This part closes the electronics compartment in the left side of a powered prosthetic knee against dust and rain; 300 are needed a year. Measured from the knee axis (x rearward, z up, y outward from the middle), it meets a deck at y 30 over a 0.5 mm gasket to be held at 0.4, uses M3 threads at (-18, 25), (-42.5, -24.5), (-49.5, -66), (-38.5, -121.5), (22.5, -123.5), (23.5, -70) and (11, -17.5), and continues the frame's curved surface, up to y 42.5, above an edge with corners at (-66, -102), (-40, -131), (-28, -118), (2, -118), (25, -133) and (46, -103), the middle four rounded to 7, 14, 40 and 7 mm in turn. It serves a radio behind a 31.6 mm plastic badge at (-15, -26), a button at (-16, -50), a lamp at (-22, -6), a buzzer with a 9 mm membrane at (10.5, -74.5), and hot switches at x -35 to -20, z -101 to -79, whose soft pad needs a flat at y 37.5. Eight battery cells, 18.4 mm across, end under the panel in potting that reaches y 33.5, at (-27.9, -10.4), (-21.3, -28.6), (-38, -38.2), (-21.3, -47.9), (-38, -57.5), (-21.3, -67.2), (-38, -76.8) and (-38, -96.1); the panel keeps 1 mm from the cells and 0.6 mm from the potting. A dimple outside at (0, 0) marks the knee axis.

The panel is a doubly curved shell with bosses inside, so I cast it in A356 by the lost-wax process; 300 a year don't carry a die-casting tool. The wall is 2.2 mm, and the rim along the hem is 3 mm wide and milled flat.

Round each screw a 5 mm land stands 0.4 mm proud of the rim and bears on the deck. So the lands set the gasket's squeeze at a fifth, however hard the screws are tightened. By itself the boss at (-42.5, -24.5) would stop about 0.9 mm short of the rim, the gasket wouldn't run round that screw, and rain that creeps past its head could get in under the land. So a web 5 mm wide joins this boss to the wall, flush with the rim, and the gasket, which has the rim's outline, takes in both.

Metal would shield the radio, so a 26 mm window opens under the badge and leaves it a seat about 3 mm wide. Over the hot switches the inside is a flat at y 37.5. Three round-bottomed flutes outside bring the metal there down to 2.1 mm and add surface to shed heat. The buzzer speaks through six 1 mm holes, with a flat boss behind them for the membrane.

CAD program (FreeCAD, mm):

```python
"""Side panel. Here y counts to the wearer's right, so this left panel lies at negative y."""

import math

import FreeCAD as App
import Part
from FreeCAD import Vector

CALF = [
    (-192, -41.5, 41.5, 32.5, 0, 2.1, 2.1),
    (-160, -46.5, 41.5, 36.5, -6, 2.6, 2.3),
    (-112, -56, 41.5, 41.5, -14, 3.3, 2.5),
    (-85, -58.5, 40.5, 42.5, -16, 3.5, 2.6),
    (-68, -59, 38.5, 42.5, -16, 3.5, 2.7),
    (-56, -58.5, 30, 42.5, -16, 3.5, 3.6),
    (-43, -57.5, 20, 42, -16, 3.5, 5),
    (-26, -55.5, 16.5, 41.5, -16, 3.5, 5.5),
    (3, -48.5, 19.5, 39.5, -16, 3.5, 5),
    (18, -43, 13, 37, -17, 3.5, 4),
    (28, -36, 0, 32.5, -18, 3.5, 3.5),
    (32, -30, -9, 28, -19.5, 3.5, 3.5),
    (34, -24, -16, 23, -20, 3.5, 3.5),
]
CALF_LEVELS = [-193, -180, -166, -152, -138, -124, -111, -99, -89, -81, -74, -68, -62, -56, -50, -43, -35, -26, -16, -6, 3, 11, 18, 23, 27, 30, 32, 33.3, 34]
CALF_Z, FLANGE_H, ROOM_TOP = CALF[0][0], 8, 29
WALL = 2.2
ROUND = 40  # points round a section
FACET_AT, FACET_SLOPE = (-46.6, 2.5), 19
SIDE_BADGE_D = 31.6
JOINT_Y = -30
GASKET_GAP = 0.4
SEAM_GAP = 0.25
LAP = 3
PANEL_Y = JOINT_Y - GASKET_GAP
PANEL_HEM = [(-66, -102, 0), (-40, -131, 7), (-28, -118, 14), (2, -118, 40), (25, -133, 7), (46, -103, 0)]  # x, z, radius
PANEL_SCREWS = [(-18, 25), (-42.5, -24.5), (-49.5, -66), (-38.5, -121.5), (22.5, -123.5), (23.5, -70), (11, -17.5)]
PANEL_BOSS_D = 8.8
BOSS_WEB = (-51, -27, -42.5, -22)  # x, z, x, z; joins the second screw's boss to the wall, so that the gasket runs round it
PANEL_BORE_D = 6.4
PANEL_SEAT_Y = -32.4
LAND_D = 5
SIDE_BADGE_AT, SIDE_BADGE_Y = (-15, -26), -39.5
RADIO_WINDOW_D = 26  # under the badge
BUTTON_AT, BUTTON_D, DISH_D, DISH_Y, BUTTON_BOSS_Y = (-16, -50), 7, 13, -40.8, -39.3
LIGHT_AT, LIGHT_D, LIGHT_STEM_D, LIGHT_Y = (-22, -6), 5, 3, (-40.2, -39, -36.4)
BUZZER_AT, BUZZER_RING, BUZZER_HOLES, BUZZER_HOLE_D = (10.5, -74.5), 2.7, 6, 1
VENT_BOSS = (10, 0.5)
MARK_D, MARK_Y = 2, 39
FLUTES, FLUTE_R, FLUTE_Y = [((-45, -81.5), (-11, -86.5)), ((-36, -92), (-11.5, -95.5)), ((-36, -101.5), (-12.5, -105))], 5, -39.6
SINK, SINK_Y, FLUTE_WALL = (-47, -111, -9, -77), -37.5, 1.7  # x, z, x, z
CELL_D = 18.4
CELL_PITCH = 19.3
CELL_X, CELL_Z, TOP_CELL_LEAN = -38, -38.2, 20
CELL_STEP = CELL_PITCH * math.cos(math.radians(30))
CELLS = [  # in series, from the plus end
    (CELL_X + CELL_STEP - CELL_PITCH * math.sin(math.radians(TOP_CELL_LEAN)), CELL_Z + CELL_PITCH * (0.5 + math.cos(math.radians(TOP_CELL_LEAN)))),
    *((CELL_X + CELL_STEP * (1 - k % 2), CELL_Z - (k - 1) * CELL_PITCH / 2) for k in range(6)),
    (CELL_X, CELL_Z - 3 * CELL_PITCH),
]
CARRIER_W = 47
POTTING_Y = (30.3, 33.1, 33.5)
CELL_GAP, POTTING_GAP, PACK_ROOM_CHAMFER = 1, 0.6, (1.7, 1.3)  # the castings keep so far from the cells' sleeves and from the potting
METRIC = {2: (0.4, 2.4, 1.5), 2.5: (0.45, 2.9, 2), 3: (0.5, 3.4, 2.5), 4: (0.7, 4.5, 3), 5: (0.8, 5.5, 4), 8: (1.25, 9, 6)}
FAR = 60
RIGHT = Vector(0, 1, 0)
LEFT = Vector(0, -1, 0)


def without(body, tools):
    for tool in tools:
        body = body.cut(tool)
    return body


def across(face, y0, y1):
    """A side-view face, drawn out from y0 to y1."""
    return face.translated(Vector(0, y0, 0)).extrude(Vector(0, y1 - y0, 0))


def discs(centres, d, y0, y1):
    """Cylinders along y at (x, z) centres."""
    return [Part.makeCylinder(d / 2, abs(y1 - y0), Vector(x, min(y0, y1), z), RIGHT) for x, z in centres]


def corner(corners, k):
    """A corner's point, the ways back and on from it, and half the angle between them."""
    before, here, after = (Vector(c[0], 0, c[1]) for c in (corners[k - 1], corners[k], corners[(k + 1) % len(corners)]))
    back, on = (before - here).normalize(), (after - here).normalize()
    return here, back, on, back.getAngle(on) / 2


def rounded(corners):
    """A side-view face with (x, z, radius) corners."""
    bends = []
    for k in range(len(corners)):
        radius = corners[k][2]
        point, back, on, half = corner(corners, k)
        reach = radius / math.tan(half)
        middle = point + (back + on).normalize() * (radius / math.sin(half) - radius)
        bends.append((point + back * reach, middle, point + on * reach))
    edges = []
    for k, (start, middle, end) in enumerate(bends):
        edges.append(Part.LineSegment(bends[k - 1][2], start).toShape())
        if corners[k][2]:
            edges.append(Part.Arc(start, middle, end).toShape())
    return Part.Face(Part.Wire(edges))


def patch(corners, radius):
    x0, z0, x1, z1 = corners
    return rounded([(x0, z0, radius), (x1, z0, radius), (x1, z1, radius), (x0, z1, radius)])


def capsule(a, b, r):
    way = b - a
    return Part.makeCylinder(r, way.Length, a, way).fuse([
        Part.makeSphere(r, a, a - b, 0, 90, 360),
        Part.makeSphere(r, b, way, 0, 90, 360),
    ])


def row_at(rows, z):
    """The sizes at z, on smooth curves through the rows that never overshoot them."""
    z = min(max(z, rows[0][0]), rows[-1][0])
    k = max(i for i in range(len(rows) - 1) if rows[i][0] <= z)
    h = rows[k + 1][0] - rows[k][0]
    t = (z - rows[k][0]) / h

    def slope(i, c):
        p, q = ((rows[j + 1][c] - rows[j][c]) / (rows[j + 1][0] - rows[j][0]) for j in (max(i - 1, 0), min(i, len(rows) - 2)))
        return 2 * p * q / (p + q) if p * q > 0 else 0

    return [(1 - t) ** 2 * ((1 + 2 * t) * rows[k][c] + t * h * slope(k, c)) + t * t * ((3 - 2 * t) * rows[k + 1][c] + (t - 1) * h * slope(k + 1, c)) for c in range(1, len(rows[0]))]


def section_at(rows, z, grow=0):
    """The row at z of the body grown by so much all round."""
    here, low, high = (row_at(rows, z + step) for step in (0, -2, 2))
    out = [grow * min(math.hypot(1, (b - a) / 4), 2) for a, b in zip(low[:3], high[:3])]
    return [here[0] - out[0], here[1] + out[1], here[2] + out[2], *here[3:]]


def turns(start=0):
    return [math.radians(start + 360 * k / ROUND) for k in range(ROUND)]


def unit(turn, fullness):
    """A point of a rounded square; fullness 2 is a circle."""
    u, v = math.cos(turn), math.sin(turn)
    size = (abs(u) ** fullness + abs(v) ** fullness) ** (1 / fullness)
    return u / size, v / size


def girth(section, z, turn):
    front, rear, half, widest, full_front, full_rear = section
    u, v = unit(turn, full_rear if math.cos(turn) > 0 else full_front)
    return Vector(widest + u * (rear - widest if u > 0 else widest - front), half * v, z)


def flank(x, z):
    """The point of the calf's right side at x and z."""
    front, rear, half, widest, full_front, full_rear = section_at(CALF, z)
    u, n = ((x - widest) / (rear - widest), full_rear) if x > widest else ((widest - x) / (widest - front), full_front)
    return Vector(x, half * (1 - u**n) ** (1 / n), z)


def flank_normal(x, z):
    return (flank(x, z + 1) - flank(x, z - 1)).cross(flank(x + 1, z) - flank(x - 1, z)).normalize()


def hoop(points):
    """Two splines that close smoothly through a ring of points."""
    arcs = []
    for start in (0, ROUND // 2):
        ends = [((points[(k + 1) % ROUND] - points[k - 1]) * 8 - points[(k + 2) % ROUND] + points[k - 2]) * (1 / 12) for k in (start, start + ROUND // 2)]
        curve = Part.BSplineCurve()
        curve.interpolate(
            Points=[points[(start + k) % ROUND] for k in range(ROUND // 2 + 1)],
            InitialTangent=ends[0],
            FinalTangent=ends[1],
            Parameters=[float(k) for k in range(ROUND // 2 + 1)],
            Scale=False,
        )
        arcs.append(curve.toShape())
    return arcs


def lofted(rows, levels, grow=0, seam=9):
    wires = [Part.Wire(hoop([girth(section_at(rows, z, grow), z, t) for t in turns(seam)])) for z in levels]
    return Part.makeLoft(wires, True, False, False, 8)


def calf(inside=False):
    """The outer body of frame and panel, or the room in it."""
    floor = CALF_Z + FLANGE_H
    if inside:
        body = lofted(CALF, [floor, *(z for z in CALF_LEVELS if floor + 8 < z < ROOM_TOP), ROOM_TOP], -WALL)
    else:
        body = lofted(CALF, CALF_LEVELS)
    slope = math.radians(FACET_SLOPE)
    normal = Vector(-math.cos(slope), 0, math.sin(slope))
    facet = Part.makeBox(400, 400, 100, Vector(-200, -200, -WALL if inside else 0))
    facet.Placement = App.Placement(Vector(FACET_AT[0], 0, FACET_AT[1]), App.Rotation(Vector(0, 0, 1), normal))
    return body.cut(facet)


def panel_zone(grow=0):
    """The side view of all that lies above the panel's hem."""
    outline = [*PANEL_HEM, (PANEL_HEM[-1][0], FAR, 0), (PANEL_HEM[0][0], FAR, 0)]
    corners = []
    for k in range(len(outline)):
        radius = outline[k][2]
        point, back, on, half = corner(outline, k)
        out = math.copysign(grow, grow * back.cross(on).y)
        point = point - (back + on).normalize() * (out / math.sin(half))
        corners.append((point.x, point.z, radius + out if radius else 0))
    return rounded(corners)


def pack_room():
    """Walls and bosses give way round the cells' ends, where they stand out of the carrier."""
    r, top, (inset, drop) = CELL_D / 2 + CELL_GAP, POTTING_Y[2] + POTTING_GAP, PACK_ROOM_CHAMFER
    low = CARRIER_W / 2 - CELL_GAP
    return [
        Part.makeCylinder(r, top - drop - low, Vector(x, -low, z), LEFT).fuse(Part.makeCone(r, r - inset, drop, Vector(x, drop - top, z), LEFT))
        for x, z in CELLS
    ]


def flutes(grow=0):
    return [capsule(Vector(a[0], FLUTE_Y - FLUTE_R, a[1]), Vector(b[0], FLUTE_Y - FLUTE_R, b[1]), FLUTE_R + grow) for a, b in FLUTES]


def panel_outside():
    panel = calf().common(across(panel_zone(-SEAM_GAP), PANEL_Y, -FAR))
    return without(panel, [
        *flutes(),
        *discs([SIDE_BADGE_AT], SIDE_BADGE_D + 0.6, SIDE_BADGE_Y, -FAR),
        Part.makeCone((DISH_D - 3.5) / 2, (DISH_D + 0.5) / 2, 2, Vector(BUTTON_AT[0], DISH_Y, BUTTON_AT[1]), LEFT),
    ])


def vent_boss():
    """The boss behind the buzzer's holes, with its flat facing inward."""
    point, normal = (Vector(v.x, -v.y, v.z) for v in (flank(*BUZZER_AT), flank_normal(*BUZZER_AT)))
    return Part.makeCylinder(VENT_BOSS[0] / 2, WALL, point - normal * (WALL + VENT_BOSS[1]), normal)


def panel_hollow():
    hollow = calf(inside=True).common(across(panel_zone(-SEAM_GAP - LAP), PANEL_Y + 2, -FAR))
    return without(hollow, [
        *discs(PANEL_SCREWS, PANEL_BOSS_D, 0, -FAR),
        across(patch(BOSS_WEB, 1), 0, -FAR),
        across(patch(SINK, 4), SINK_Y, -FAR),
        *flutes(FLUTE_WALL),
        *discs([SIDE_BADGE_AT], SIDE_BADGE_D + 4, SIDE_BADGE_Y + 1.5, -FAR),
        *discs([BUTTON_AT], DISH_D + 2, BUTTON_BOSS_Y, -FAR),
        *discs([LIGHT_AT], LIGHT_D + 3, SINK_Y, -FAR),
        vent_boss(),
    ])


def buzzer_holes():
    return [(BUZZER_AT[0] + BUZZER_RING * math.sin(k * math.tau / BUZZER_HOLES), BUZZER_AT[1] + BUZZER_RING * math.cos(k * math.tau / BUZZER_HOLES)) for k in range(BUZZER_HOLES)]


def make_side_panel():
    panel = without(panel_outside(), [
        panel_hollow(),
        *discs([SIDE_BADGE_AT], RADIO_WINDOW_D, PANEL_Y, SIDE_BADGE_Y - 1),
        *pack_room(),
    ])
    panel = panel.fuse(discs(PANEL_SCREWS, LAND_D, PANEL_Y, JOINT_Y))
    for centres, d, y in (
        (PANEL_SCREWS, METRIC[3][1], 0),
        (PANEL_SCREWS, PANEL_BORE_D, PANEL_SEAT_Y),
        ([BUTTON_AT], BUTTON_D, 0),
        ([LIGHT_AT], LIGHT_STEM_D + 0.2, 0),
        ([LIGHT_AT], LIGHT_D + 0.1, LIGHT_Y[1]),
        (buzzer_holes(), BUZZER_HOLE_D, 0),
        ([(0, 0)], MARK_D, -MARK_Y),
    ):
        panel = without(panel, discs(centres, d, y, -FAR))
    return panel.removeSplitter()


result = make_side_panel()
Part.show(result)
```
